Leads to a cart's motor must cross one open bay of its frame without sagging or rubbing. We want a fixed cableway there.

The bay lies between two upright plates, each 15 mm thick, with their middles 575 mm apart. Each has a 49 mm hole, in line, and the cableway is welded to both. A bought rubber bush that fits a 40 mm bore is pushed into each end, and narrows it to 36 mm. The largest bundle is two leads of 12 mm, one of 9 and two of 7. The cart works indoors, among dust and weld spatter. Two a cart makes 120 a year.

A length of steel tube carries the leads, shields them from spatter and can be welded straight to the frame. I use S235 tube of 48 mm outside diameter with a 4 mm wall. It slides through the 49 mm holes and has the 40 mm bore that the bushes need. The wall is thick enough to weld without burning through.

Added up by area, the leads fill 36% of the bushed opening: (2 × 12² + 9² + 2 × 7²) / 36² = 0.36. They can be pulled through after painting.

The tube is 614 mm long. That spans both plates and leaves 12 mm outside each, so there is a shoulder for the fillet weld, and the bush's rim stands clear of it. It is sawn square at both ends and needs no other work.

The model, in CadQuery:

```python
"""Short conduit."""

import cadquery as cq

PLATE = 15
PITCH = 575  # of the cross members
TUBE_D = 48
TUBE_T = 4
TUBE_END = 12
length = PITCH + PLATE + 2 * TUBE_END

result = (
    cq.Workplane("XY")
    .circle(TUBE_D / 2)
    .circle(TUBE_D / 2 - TUBE_T)
    .extrude(length / 2, both=True)
)
```
